Four uprights carry the upper body of a 1.25 m tall indoor serving robot, standing on its deck at the corners of a 264 × 190 mm rectangle and holding a shoulder plate whose underside is 901 mm above the deck. With the deck's top as zero, two angle brackets on the deck hold each foot between them with one bolt at 24 mm, horizontal crossbars 19 mm deep meet each upright's inner face, centred at 352.5, 626.5 and 891.5 mm, an arm joins the front pair at 695, and thin outer skins are fixed to the outer sides at 417, 577 and 857. Each upright sees about 110 N along its length and a quarter of a 30 N push on the head, 1,147 mm up; 20 are made a year, and mass counts because the robot is carried upstairs.

A straight upright with joints on its flat sides asks for square tube. I use 19.05 mm 6063-T6 with a 1.6 wall, sawn to 901 and drilled in a jig. One post weighs 0.27 kg, and all four are alike; the rear pair simply doesn't use its arm hole.

Every crossbar, the foot and the arm take one M5 bolt through the tube. A bolt would crush a 1.6 wall, so each hole is 8.2 on the outer side and 5.5 on the inner. A sleeve slips in from outside, rests on the far wall and carries the clamping force.

The foot hole, 24 mm up, is the weakest place. The head push bends it with 7.5 N × 1,123 mm = 8.4 N·m. With both holes taken out, about 405 mm³ of section is left, so the stress is 21 MPa, a small part of the alloy's strength. The skins' screws cut into plain 2.8 mm pilot holes.

The part in CadQuery (millimetres):

```python
"""Post."""

import math
import cadquery as cq

THIN_SKIN = 1.5
SHEET = 2.28
PLY = 12
TUBE, TUBE_WALL = 19.05, 1.6  # 3/4 inch square tube
SLEEVE_HOLE = 8.2
PIPE = 42.2
CLEAR = {2.9: 3.2, 3: 3.4, 3.5: 3.8, 4: 4.5, 5: 5.5, 10: 10.5}
PILOT = {1.7: 1.4, 3.5: 2.8}  # for tapping screws in plastics and thin aluminium
TORSO_W = 286
SHELL_SCREWS_Z = (520, 680, 960)
DECK_Z, WAIST_Z, SHOULDER_Z = 91, 465, 1004
DECK_TOP = DECK_Z + PLY
POST_X, POST_Y = TORSO_W / 2 - THIN_SKIN - TUBE / 2, 95
ANGLE_HOLE = 24
TRAY_Z = 720
ELBOW_X = 233
ELBOW_Z = 765
ARM_SLOPE = 18
ARM_Y = -POST_Y + TUBE / 2 + SHEET + PIPE / 2
ARM_BOLTS = ((ELBOW_X - POST_X) / math.cos(math.radians(ARM_SLOPE)), 170)  # from the elbow along the upper arm


def on_arm(side, far):
    """The point of the upper arm's axis that lies far from the elbow."""
    return cq.Vector(side * (ELBOW_X - far * math.cos(math.radians(ARM_SLOPE))), ARM_Y, ELBOW_Z + far * math.sin(math.radians(ARM_SLOPE)))


LEVELS = (WAIST_Z - TUBE / 2, TRAY_Z + TUBE / 2, SHOULDER_Z - TUBE / 2)


def square_tube(length):
    return cq.Workplane("XY").rect(TUBE, TUBE).rect(TUBE - 2 * TUBE_WALL, TUBE - 2 * TUBE_WALL).extrude(length)


def bolt_ways(heights):
    """What is drilled out of a square tube for bolts, and for their sleeves on the side of +y."""
    centres = cq.Workplane("XZ").pushPoints([(0, z) for z in heights])
    bolts = centres.circle(CLEAR[5] / 2).extrude(TUBE, both=True)
    sleeves = (
        cq.Workplane("XZ")
        .pushPoints([(0, z) for z in heights])
        .circle(SLEEVE_HOLE / 2)
        .extrude(-TUBE)
    )
    return bolts.union(sleeves)


POST_BOLTS_Z = [z - DECK_TOP for z in (DECK_TOP + ANGLE_HOLE, *LEVELS, on_arm(1, ARM_BOLTS[0]).z)]

shell_screws = (
    cq.Workplane("YZ")
    .pushPoints([(0, z - DECK_TOP) for z in SHELL_SCREWS_Z])
    .circle(PILOT[3.5] / 2)
    .extrude(TUBE, both=True)
)

post = square_tube(SHOULDER_Z - DECK_TOP).cut(bolt_ways(POST_BOLTS_Z)).cut(shell_screws)

result = post
```
